- Closes the space inside a pool robot's track, so that stones and fingers stay out of the wheels. One each side, 120,000 a year.
- Datum: on the front axle, in the plane of the robot's greatest width; x toward the rear axle, 331 away; z inward. Nothing may stand outside z 0.
- Wheels: rims 61 and 33.4 in radius, faces at z 5, turning. The track runs round them, its edge at z 3.
- The wheels' screws end at z 10.3, in recesses 45.5 (front) and 19.4 (rear) across. The fixed disc round the front one lies at z 13.5; so does the rear wheel's hub round the other, which turns.
- Chassis sockets, 9.7 bore, end at z 12: x 84, y ±30 and x 250, y ±18.
- Chassis slots, 10 wide: x 96.4…99.9 and 252.1…255.6 on y 0; their inner edge is at z 51.
- Pushed on from the side; takes knocks against pool walls.

Sockets and slots lie evenly about the line between the axles. A cover that does the same fits both sides, so one mould serves left and right.

It is a teardrop of ABS, 2.4 mm thick, 4.4 inside the track's pitch line, so the belt passes round it. Its rim ends at z 3.6, 1.4 mm clear of the wheels.

Four posts find the sockets. Crossed ribs at their feet form shoulders that seat at z 12, so a knock between the wheels goes into the chassis. If the skin over a wheel is pressed in by 0.3 mm, short ribs beside the wheels' screws stop it: in front on the fixed disc, at the rear on the turning hub. So the rear wheel does take such a knock, and the ribs rub on it, within 9 mm of its axis.

Two hooks hold it. They must reach 50 mm in, which makes them easy springs: for a 0.8 mm barb and a 3.2 mm root the strain is only about 0.15%. Two long ribs stiffen the flat face. Two slides form the barbs.

The model, in FreeCAD:

```python
"""Track cover. Its outer face lies on z = 0, and its posts point up."""

import math
import FreeCAD as App
import Part
from FreeCAD import Vector

DRAFT = 0.7  # degrees, on walls along a mould's pull
LEAN = math.tan(math.radians(DRAFT))
WHEELBASE = 330
FRONT_TEETH = 42
REAR_TEETH = 24
TOOTH_PITCH = 9.632  # closes the loop of 102 teeth on this wheelbase
LUG = 5.7
TIGHT = 1.5  # a track is moulded, and drawn, this far inside the wheels' pitch line: they stretch it by 1%, about 24 N in each run
FRONT_R, REAR_R = (n * TOOTH_PITCH / (2 * math.pi) for n in (FRONT_TEETH, REAR_TEETH))
FRONT_Z, REAR_Z = (r + LUG - TIGHT for r in (FRONT_R, REAR_R))
RAKE = math.degrees(math.atan((FRONT_Z - REAR_Z) / WHEELBASE))  # of the line between the axles
AXLES = math.hypot(WHEELBASE, FRONT_Z - REAR_Z)
COVER_FACE, COVER_WALL, COVER_RIM, COVER_INSET, COVER_SEAT = 206, 2.4, 3.6, 4.4, 12
COVER_POSTS = [(84, 30), (84, -30), (250, 18), (250, -18)]  # along and across the line between the axles
COVER_HOOKS = [(96, -1), (256, 1)]  # along that line, and the way of the barb
HUB_END = 190
FLOOR_Z = 18
TUB_WALL = 3
TUB_HALF = 157.5


def polar(r, angle, centre=(0, 0)):
    return (centre[0] + r * math.cos(math.radians(angle)), centre[1] + r * math.sin(math.radians(angle)))


def rib(x0, x1, y0, y1, z0, z1):
    """A block of these sizes at z0, narrowing toward z1."""
    g = (z1 - z0) * LEAN
    # a wedge narrows along y, so it is stood up
    wedge = Part.makeWedge(x0, z0, -y1, -y1 + g, x0 + g, x1, z1, -y0, -y0 - g, x1 - g)
    return wedge.rotated(Vector(0, 0, 0), Vector(1, 0, 0), 90)


def peg(d, z0, z1, at=(0, 0)):
    """A round post or core pin, d across at z0, narrowing toward z1."""
    high = abs(z1 - z0)
    return Part.makeCone(d / 2, d / 2 - high * LEAN, high, Vector(at[0], at[1], z0), Vector(0, 0, z1 - z0))


def hook(long, wide, root, barb=0.6, nose=4):
    """A snap arm up z. Its barb points along x, and catches at the height `long`."""
    thin = root - 2 * (long + nose) * LEAN
    outline = [(-root, 0), (0, 0), (-long * LEAN, long), (barb - long * LEAN, long), (barb - long * LEAN, long + 0.8), (-(root - thin) / 2 - 0.3, long + nose), (-(root + thin) / 2, long + nose)]
    face = Part.Face(Part.makePolygon([Vector(x, -wide, z) for x, z in outline + outline[:1]]))
    return face.extrude(Vector(0, 2 * wide, 0)).common(rib(-wide, wide, -wide / 2, wide / 2, -0.1, long + nose + 1))


def teardrop(inset, z):
    """The track cover's outline about the front axle at height z, x toward the rear axle."""
    top = 90 - RAKE
    rear = [Vector(*polar(REAR_R - inset, a, (AXLES, 0)), z) for a in (-top, 0, top)]
    front = [Vector(*polar(FRONT_R - inset, a), z) for a in (top, 180, -top)]
    return Part.Wire([
        Part.Arc(*rear).toShape(),
        Part.makeLine(rear[2], front[0]),
        Part.Arc(*front).toShape(),
        Part.makeLine(front[2], rear[0]),
    ])


def tub_x(z):
    return TUB_HALF + (z - FLOOR_Z) * LEAN


def on_axles(along, across=0):
    """How far behind the front axle, and how high over the track's underside, a place lies that is given along and across the line between the axles."""
    return polar(across, 90 - RAKE, polar(along, -RAKE, (0, FRONT_Z)))


def cover_hook_places():
    return [(App.Placement(Vector(along, 0, 1), App.Rotation(Vector(0, 0, 1), 90 - 90 * way)), COVER_FACE - 0.9 - tub_x(on_axles(along)[1]) + TUB_WALL) for along, way in COVER_HOOKS]


cover = Part.makeLoft([teardrop(COVER_INSET + g, z) for g, z in ((6, 0), (2, 0.7), (0.4, 2), (0, COVER_RIM))], True, True)
cover = cover.cut(Part.makeLoft([teardrop(COVER_INSET + 5, COVER_WALL), teardrop(COVER_INSET + 2.2, COVER_RIM + 0.1)], True, True))

parts = [rib(76, 268, y - 0.8, y + 0.8, 2, 8) for y in (-11, 11)]
parts += [peg(9.4, 2, 27, at) for at in COVER_POSTS]
parts += [rib(-6.7, 6.7, -0.8, 0.8, 2, COVER_SEAT).rotated(Vector(0, 0, 0), Vector(0, 0, 1), a).translated(Vector(*at, 0)) for at in COVER_POSTS for a in (45, 135)]  # shoulders on the sockets' ends
cover = cover.multiFuse(parts).removeSplitter()
cover = cover.cut([peg(6, 27.5, COVER_WALL, at) for at in COVER_POSTS])

parts = [rib(x - 4, x + 4, y0, y1, 2, COVER_FACE - HUB_END - 2.8) for x in (0, AXLES) for y0, y1 in ((5.9, 7.9), (-7.9, -5.9))]  # pressed in, its ends stop beside the wheels' screws, clear of their rims
parts += [rib(-4, 2, -6, 6, 0.5, 3.6).transformed(place.toMatrix()) for place, _ in cover_hook_places()]  # feet of the hooks
parts += [hook(long, 10, 3.2, 0.8).transformed(place.toMatrix()) for place, long in cover_hook_places()]
cover = cover.multiFuse(parts).removeSplitter()

result = cover
Part.show(result)
```
